On the flat side of a hosed-down motor, a hood has to clamp the cable's soft bush and press a foam seal round the opening beneath. From the point where the cable's axis meets that side, the motor offers two M3 threads 9.5 mm to the left and right, which pass right through its wall; the bush has a foot 15 mm long (8.4 mm towards the motor's front, 6.6 mm to its rear), 13.2 mm wide and 2 mm thick, and a stem that tapers from 11.8 to 10.8 mm and ends 11.8 mm up; and the foam, 2 mm thick, works at 1.35 mm. There is room for 15 mm of height, 25 mm towards the front and 16 mm to the rear, and 30,000 are needed a year.

The hood must stay stiff between its screws, so that the foam is pressed evenly. I mould it in glass-filled PBT, mostly with 2.2 mm walls.

Its underside has a rebate 1.35 mm deep for the foam. Pads 5 mm wide round the screws stand directly on the motor, so tightening cannot crush the foam any further, and the screws stay outside the sealed area. A pocket takes the bush's foot with 0.2 mm of play at the sides and rear, which stops it from turning; at the front it opens into the hollow nose. Above it a tapered passage, 0.2 mm tighter than the stem, squeezes the bush.

The screws sit 5.5 mm up, in slots open to the sides, so an M3 × 10 reaches 4.5 mm into the motor. The threads open into the motor and the foam does not guard them, so the screws must go in with anaerobic thread lock, which seals them. The hood is 31 mm wide, 28.4 mm long and 11.3 mm high. Its nose is hollow to keep the wall even, and its sides lean 13°, which frees it from the mould.

The model, in CadQuery:

```python
"""Cable hood."""

from math import radians, tan
import cadquery as cq

SCREW_CLEAR_D = 3.4
HOOD_W = 31
HOOD_H = 11.3
HOOD_FRONT = -19.8
HOOD_REAR = 8.6
HOOD_SIDE_LEAN = 13
HOOD_FRONT_LEAN = 14
HOOD_REAR_LEAN = 7
NOSE_H = 4
NOSE_END = -9
HOOD_CORNER_R = 3
HOOD_EDGE_R = 2
NOSE_R = 7
HOOD_WALL = 2.2
HOOD_SCREW_Y = 9.5
HOOD_SCREW_SEAT = 5.5
HOOD_SLOT_W = 6
HOOD_PAD_W = 5  # the hood stands on the case round each screw
SEAL_GAP = 1.35
SEAL_LIP = 0.9
BUSH_TOP_D = 10.8
BUSH_ROOT_D = 11.8
BUSH_FOOT_X = (-8.4, 6.6)
BUSH_FOOT_W = 13.2
BUSH_FOOT_T = 2
BUSH_FOOT_R = 1.5
BUSH_SQUEEZE = 0.2  # in the socket, on the diameter


def slope(angle):
    return tan(radians(angle))


def turned(points):
    """A body of revolution about z from its (radius, z) outline."""
    return cq.Workplane("XZ").polyline(points).close().revolve(360, (0, 0, 0), (0, 1, 0))


HOOD_SCREWS = [(0, side * HOOD_SCREW_Y) for side in (-1, 1)]


def seal_outline(play):
    """It passes inside the two screws."""
    front = HOOD_FRONT + SEAL_LIP + SEAL_GAP * slope(HOOD_FRONT_LEAN)
    rear = HOOD_REAR - SEAL_LIP - SEAL_GAP * slope(HOOD_REAR_LEAN)
    width = HOOD_W - 2 * (SEAL_LIP + SEAL_GAP * slope(HOOD_SIDE_LEAN) + play)
    return (
        cq.Sketch()
        .push([((front + rear) / 2, 0)])
        .rect(rear - front - 2 * play, width)
        .reset()
        .vertices(">X")
        .fillet(HOOD_CORNER_R - SEAL_LIP)
        .reset()
        .vertices("<X")
        .fillet(1)
        .reset()
        .push([(0, -HOOD_SCREW_Y - 4), (0, HOOD_SCREW_Y + 4)])
        .slot(8, HOOD_PAD_W + 2 * play, angle=90, mode="s")
        .reset()
    )


def hood_body(wall, rear):
    """The hood's outside, or with a wall the room inside it."""
    half, top = HOOD_W / 2 - wall, HOOD_H - wall
    front, knee = HOOD_FRONT + wall, NOSE_H - wall / 2
    side = (
        cq.Workplane("XZ", origin=(0, HOOD_W, 0))
        .polyline([
            (front, 0),
            (rear, 0),
            (rear - top * slope(HOOD_REAR_LEAN if not wall else 1), top),
            (NOSE_END + wall / 3, top),
            (front + knee * slope(HOOD_FRONT_LEAN), knee),
        ])
        .close()
        .extrude(2 * HOOD_W)
        .edges("|Y").edges(">Z").edges("<X")
        .fillet(NOSE_R - wall)
    )
    lean = (top + 1) * slope(HOOD_SIDE_LEAN)
    across = (
        cq.Workplane("YZ", origin=(-HOOD_W, 0, 0))
        .polyline([(-half, 0), (half, 0), (half - lean, top + 1), (lean - half, top + 1)])
        .close()
        .extrude(2 * HOOD_W)
    )
    return side.intersect(across)


def hood_skin():
    skin = (
        hood_body(0, HOOD_REAR)
        .edges()
        .filter(lambda e: e.Center().x > HOOD_REAR - 2 and 1 < e.Center().z < HOOD_H - 1)
        .fillet(HOOD_CORNER_R)
        .edges()
        .filter(lambda e: e.Center().z > NOSE_H + 0.1 and abs(e.Center().y) > 1 and e.Center().x < 0)
        .fillet(HOOD_EDGE_R)
    )
    # Slots for the screws' heads
    slots = (
        cq.Workplane("XY", origin=(0, 0, HOOD_H))
        .rarray(1, 2 * HOOD_SCREW_Y + 8, 1, 2)
        .slot2D(8 + HOOD_SLOT_W + 0.2, HOOD_SLOT_W + 0.2, 90)
        .extrude(HOOD_SCREW_SEAT - HOOD_H, taper=1)
    )
    return skin.cut(slots)


def bush_foot(play):
    return (
        cq.Sketch()
        .push([(sum(BUSH_FOOT_X) / 2, 0)])
        .rect(BUSH_FOOT_X[1] - BUSH_FOOT_X[0] + 2 * play, BUSH_FOOT_W + 2 * play)
        .reset()
        .vertices()
        .fillet(BUSH_FOOT_R + play)
        .reset()
    )


def hood_room():
    """Hollow nose, cored corners, rebate for the seal, screw holes, and the bush's pocket and tapered socket"""
    foot = SEAL_GAP + BUSH_FOOT_T
    bush_wall = cq.Solid.makeCone(BUSH_ROOT_D / 2 + 1.8, BUSH_ROOT_D / 2 + 2.1, HOOD_H)
    corners = (
        cq.Workplane("XY")
        .pushPoints([(HOOD_SLOT_W / 2 + 2.2, y) for _, y in HOOD_SCREWS])
        .slot2D(4.6 + 2.4, 2.4, 90)
        .extrude(HOOD_H - 1.5 * HOOD_WALL, taper=1)
    )
    seal = cq.Workplane("XY").placeSketch(seal_outline(0)).extrude(SEAL_GAP, taper=1)
    screw_hole = cq.Solid.makeCone(SCREW_CLEAR_D / 2 + 0.1, SCREW_CLEAR_D / 2, HOOD_SCREW_SEAT)
    screw_holes = cq.Workplane("XY").pushPoints(HOOD_SCREWS).eachpoint(lambda loc: screw_hole.moved(loc))
    pocket = cq.Workplane("XY").placeSketch(bush_foot(0.2)).extrude(foot, taper=1)
    socket = (BUSH_ROOT_D - BUSH_SQUEEZE) / 2
    bush = turned([
        (0, foot),
        (socket + 0.3, foot),
        (socket, foot + 0.3),
        ((BUSH_TOP_D - BUSH_SQUEEZE) / 2, HOOD_H),
        (0, HOOD_H),
    ])
    return (
        hood_body(HOOD_WALL, -HOOD_SLOT_W / 2 - 1.5)
        .cut(cq.Workplane(obj=bush_wall))
        .union(corners)
        .union(seal)
        .union(screw_holes)
        .union(pocket)
        .union(bush)
    )


result = hood_skin().cut(hood_room())
```
